Sides and back are wanted for a floor-standing control cabinet. Coordinates run from the middle of the front lower edge: x forward, y across, z up.

- Outside: 540 mm deep, 792 wide. Floor plate's top at z = 6, roof's underside at z = 894.
- A 2 mm front sheet covers the full width from x = −2 to 0. All joints are welded.
- The +y wall takes a fan and an outlet filter. Each needs a 177 mm square cutout and four M4 threads on a 190 mm square, and has a 204 mm frame outside.
- The fan reaches 90 mm inward. A computer fills x −514 to −234, z 196 to 376, out to y = 305.
- Cooling air must pass the amplifiers, which stand between z 410 and 770 at the rear.
- Dusty hall. 30 a year.

Three walls from one sheet need only two bends and leave no seams at the rear corners. The flat blank is about 1,860 × 888 mm, laser-cut from 2 mm DC01 and bent to a 2 mm inside radius. The side walls end at x = −2, so the front sheet lies over their edges.

Air should enter low and leave high, past the amplifiers. The fan's cutout is centred at x −130, z 170. There its housing clears the computer by about 15 mm. The outlet sits at x −330, z 750, toward the rear, so the air rises diagonally past the amplifiers. Both openings are in one wall, so the units near the far wall get less air; their temperature is to be tested.

Two millimetres is too thin for a lasting M4 thread. Each filter therefore gets four 5.4 mm holes for clinch nuts, cut together with its opening, so that holes and cutout stay true to each other. About 8 mm of sheet remains between each hole and the cutout's corner.

The part in CadQuery (millimetres):

```python
"""Controller wrap."""

import cadquery as cq

# The middle of the cabinet's front's lower edge is the origin, and the door looks to +x.
DEPTH, WIDTH, HEIGHT = 540, 792, 900
SKIN = 2
LID = 6
BEND = 2  # inside radius

CLINCH_HOLE = 5.4
FILTER_CUTOUT = 177
FILTER_HOLES = 190
FILTERS = {"Filter fan": (-130, 170), "Outlet filter": (-330, 750)}  # x and z in the controller's +y wall


def make_cabinet_wrap():
    height = HEIGHT - 2 * LID
    inside = (
        cq.Workplane("XY", origin=(-DEPTH + SKIN, 0, LID))
        .box(DEPTH - 2 * SKIN, WIDTH - 2 * SKIN, height, centered=(False, True, False))
        .edges("|Z and <X")
        .fillet(BEND)
    )
    wrap = (
        cq.Workplane("XY", origin=(-DEPTH, 0, LID))
        .box(DEPTH - SKIN, WIDTH, height, centered=(False, True, False))
        .edges("|Z and <X")
        .fillet(BEND + SKIN)
        .cut(inside)
    )

    wall = cq.Workplane("XZ", origin=(0, WIDTH / 2, 0))
    cutouts = (
        wall.pushPoints(list(FILTERS.values()))
        .rect(FILTER_CUTOUT, FILTER_CUTOUT)
        .extrude(SKIN)
        .edges("|Y")
        .fillet(3)
    )
    # Holes for clinch nuts, from the sheet's outer face.
    nuts = (
        wall.pushPoints(list(FILTERS.values()))
        .rect(FILTER_HOLES, FILTER_HOLES, forConstruction=True)
        .vertices()
        .circle(CLINCH_HOLE / 2)
        .extrude(SKIN)
    )
    return wrap.cut(cutouts).cut(nuts)


result = make_cabinet_wrap()
```
